This part closes the bottom of a robot's controller box and gives the two side walls something to screw to. 50 a year.

Datum: the arm's vertical axis, at the top of the plinth on which the part lies; x forward.

- Four 30 mm posts stand on it at ±75, ±75, held by M8 from below. They carry the arm and squeeze the part onto the plinth.
- Six M6 bolts pass at x −37, 35, 107 and y ±176.
- M4 screws go through into the plinth at (117.5, −108), (−51.5, −148), (117.5, 148), (−51.5, 108) for two 3 kg units, and at (−123, −118), (−91, −118) for a fan.
- The walls meet at y = 0, front and rear. Their inner faces are at x −223 and 168 and y ±188, with corners cut from (−130, 188) to (−223, 110) and from (137, 188) to (168, 160). Each wall wants M4 threads at y ±22, heights 28 and 250.

Air must rise through the middle.

The arm's load passes through the posts, so the part only needs to be flat under them and stiff enough for wall screws. It is laser-cut from 3 mm 5052 sheet, which folds well, and powder coated. Its edges are brushed while it is still flat. For coating, the floor's underside is masked all over, so that it lies bare on the plinth, and its top is masked 32 mm wide round the M8 holes and 12 mm round the M6 holes, because powder creeps under a clamped joint and the screws that hold the arm would slacken. Bare spots alone wouldn't do underneath, as the coating round them would hold the floor off the plinth. The 5.4 mm holes are plugged.

The floor follows the box's eight-sided outline and stays 1 mm inside the side walls, so they draw off sideways without rubbing. Beside the strips its front and rear edges run out to 1 mm from the walls. Edges that stopped behind the bends, 10 mm from the walls, would leave four open slots, two 119 mm long in front and two 69 mm long behind. A 3 mm wide relief slit on each side of each strip runs back to 10 mm from the wall, which is 3 mm past the bend, so that the strip folds without tearing the floor. Only these slits and the 1 mm gap stay open. At front and rear an 80 mm wide strip folds up to 268 mm, behind the seam where the walls meet. One strip backs both walls and covers the gap between them, and no separate frame is needed.

The strips have 5.4 mm holes for pressed-in M4 nuts, because 3 mm of aluminium is too thin for threads that are used at every service. A 40 mm hole on the arm's axis lets air up. The remaining holes clear their M4, M6 and M8 screws.

The part in OpenSCAD (millimetres):

```openscad
/* Box floor. The brief's datum lies at (-225, 0, 392) here; x points forward and z up in both. */

$fn = 96;
eps = 0.01;

DECK_Z = 372;
LIP_Y = 176;
BOX_UNITS = [
    [[160, 56, 220], [-192, -128]],  // Arm controller
    [[160, 56, 180], [-192, 128]],   // Arm supply
];
UNIT_EAR = 9;
ARM_X = -225;
BOX_REAR = -450;
BOX_FRONT = -55;
BOX_HALF = 190;
BOX_T = 2;
BOX_REAR_BEVEL = [-355, 110];
BOX_FRONT_BEVEL = [-88, 160];
PLINTH_T = 20;
PLINTH_BOLT_X = [-262, -190, -118];
// strips behind the walls' two seams
BOX_FLOOR_T = 3;
BOX_STRIP_W = 80;
BOX_STRIP_TOP = 660;
BOX_SCREW_Y = 22;
BOX_SCREW_Z = [420, 642];
BOX_FLOOR_Z = DECK_Z + PLINTH_T + BOX_FLOOR_T;
POST_PITCH = 150;
FAN_AT = [-332, -140];
CLEAR_4 = 4.5;
CLEAR_6 = 6.6;
CLEAR_8 = 9;
CLINCH_4 = 5.4;  // a self-clinching nut's shank
BEND_R = 4;      // inside radius

PLINTH_BOLTS = [for (x = PLINTH_BOLT_X, side = [-1, 1]) [x, side * LIP_Y]];

function unit_screws(size) =
    [for (way = [-1, 1]) [way * (size.x / 2 + UNIT_EAR / 2), way * (size.y / 2 - 8)]];

UNITS_SCREWS = [for (unit = BOX_UNITS, p = unit_screws(unit[0])) unit[1] + p];
POSTS = [for (i = [-1, 1], j = [-1, 1]) [ARM_X + i * POST_PITCH / 2, j * POST_PITCH / 2]];
FAN_FOOT_SCREWS = [for (way = [-1, 1]) FAN_AT + [way * 16, 22]];

rear = BOX_REAR + BOX_T;
front = BOX_FRONT - BOX_T;
low = BOX_FLOOR_Z - BOX_FLOOR_T;
play = BOX_T + 1;
slit = BOX_STRIP_W / 2 + 3;  // outer side of the 3 mm relief slit beside each strip, which runs back 3 mm past the bend
half = [
    [rear + 10, -slit],
    [rear + 1, -slit],
    [rear + 1, -BOX_REAR_BEVEL[1] + 1],
    [BOX_REAR_BEVEL[0] + 2, play - BOX_HALF],
    [BOX_FRONT_BEVEL[0] - 2, play - BOX_HALF],
    [front - 1, 1 - BOX_FRONT_BEVEL[1]],
    [front - 1, -slit],
    [front - 10, -slit],
];

module plate() {
    translate([0, 0, low])
        linear_extrude(BOX_FLOOR_T)
            polygon(concat(half, [for (i = [len(half) - 1 : -1 : 0]) [half[i].x, -half[i].y]]));
}

// Side view of the space between the strips, inset from their outer skin, with its lower corners rounded.
module trough(inset, r, top) {
    hull() {
        for (x = [rear + inset + r, front - inset - r])
            translate([x, low + inset + r]) circle(r);
        translate([rear + inset, top - 1]) square([front - rear - 2 * inset, 1]);
    }
}

module folded_strip() {
    rotate([90, 0, 0])
        linear_extrude(BOX_STRIP_W, center = true)
            difference() {
                trough(0, BEND_R + BOX_FLOOR_T, BOX_STRIP_TOP);
                trough(BOX_FLOOR_T, BEND_R, BOX_STRIP_TOP + eps);
            }
}

module holes(places, d) {
    for (p = places)
        translate([p.x, p.y, low - eps])
            cylinder(d = d, h = BOX_FLOOR_T + 2 * eps);
}

// Each bore runs through both upright strips.
module box_screw_holes() {
    for (side = [-1, 1], z = BOX_SCREW_Z)
        translate([BOX_REAR, side * BOX_SCREW_Y, z])
            rotate([0, 90, 0])
                cylinder(d = CLINCH_4, h = BOX_FRONT - BOX_REAR);
}

difference() {
    union() {
        plate();
        folded_strip();
    }
    holes(PLINTH_BOLTS, CLEAR_6);
    holes(POSTS, CLEAR_8);
    holes([[ARM_X, 0]], 40);  // lets air rise through the middle
    holes(concat(UNITS_SCREWS, FAN_FOOT_SCREWS), CLEAR_4);
    box_screw_holes();
}
```
